A gearmotor drives a toothed belt inside a robot arm. It needs a mount that also sets the belt's tension.

Origin: the gearhead's axis at mid-adjustment, with x along the belt, away from the driven pulley.
1. Two cast posts with level tops have M4 threads at x = ±32, y = ±7 mm.
2. The gearhead stands on top, its shaft down. It has a 26 mm spigot and four M4 threads on a 34 mm circle, the first at 65°.
3. A bearing bridge hangs below on two M4 screws from underneath, at x = 0, y = ±25 mm. It must move with the gearhead.
4. Adjustment is ±3 mm along x, pulled by a hook-on spring balance.
5. The belt pulls with about 400 N at peak.

Make 1,500 a year, for a dry space under a cover.

Everything here lies in one plane, so a flat plate will do: 4 mm S235, laser cut, then drilled, tapped and zinc plated. Steel gives the bridge's two M4 screws sound threads in only 4 mm; in aluminium I would want a thicker plate.

Four slots, 4.5 mm wide and 6 mm between end centres, lie along x over the post threads. They give the ±3 mm. Clamped at about 4 kN each, the four screws hold 4 × 4 × 0.15 = 2.4 kN by friction, against the belt's 400 N.

A 26.2 mm hole takes the gearhead's spigot, with four 4.3 mm holes round it. The plate is 44 mm wide, and a 59 mm disc at the middle widens it to carry the bridge's threads at ±25 mm. Gearhead and bridge therefore slide as one.

At the far end, x = 43 mm, a 5 mm eye takes the spring balance's hook.

CAD program (CadQuery, mm):

```python
"""Roll plate."""

from math import cos, radians, sin
import cadquery as cq

ROLL_EAR = 32
EAR_HALF = 7
TENSION = 6
EYE = 11
ROLL_PLATE_T = 4
ROLL_CLOCK = 20
GEARHEAD_SPIGOT = 26
GEARHEAD_PCD = 34
BRIDGE_D = 59
BRIDGE_PCD = 50


def polar(r, angle, centre=(0, 0)):
    return centre[0] + r * cos(radians(angle)), centre[1] + r * sin(radians(angle))


def circle_of(pcd, count, start=0, centre=(0, 0)):
    return [polar(pcd / 2, start + 360 * k / count, centre) for k in range(count)]


BRIDGE_SCREWS = circle_of(BRIDGE_PCD, 2, 90)


def ear_spots(ear):
    return [(x, y) for x in (-ear, ear) for y in (-EAR_HALF, EAR_HALF)]


x0, x1 = -ROLL_EAR - 10, ROLL_EAR + EYE + 7

result = (
    cq.Workplane("XY")
    .moveTo((x0 + x1) / 2, 0)
    .rect(x1 - x0, 44)
    .extrude(ROLL_PLATE_T)
    .edges("|Z")
    .fillet(20)
    .union(cq.Workplane("XY").circle(BRIDGE_D / 2).extrude(ROLL_PLATE_T))
    .faces(">Z")
    .workplane(origin=(0, 0, ROLL_PLATE_T))
    .pushPoints([(0, 0)])
    .hole(GEARHEAD_SPIGOT + 0.2)
    .pushPoints(ear_spots(ROLL_EAR))
    .slot2D(TENSION + 4.5, 4.5)
    .cutThruAll()
    .pushPoints([(ROLL_EAR + EYE, 0)])
    .hole(5)
    .pushPoints(circle_of(GEARHEAD_PCD, 4, ROLL_CLOCK + 45))
    .hole(4.3)
    .pushPoints(BRIDGE_SCREWS)
    .hole(4)
)
```
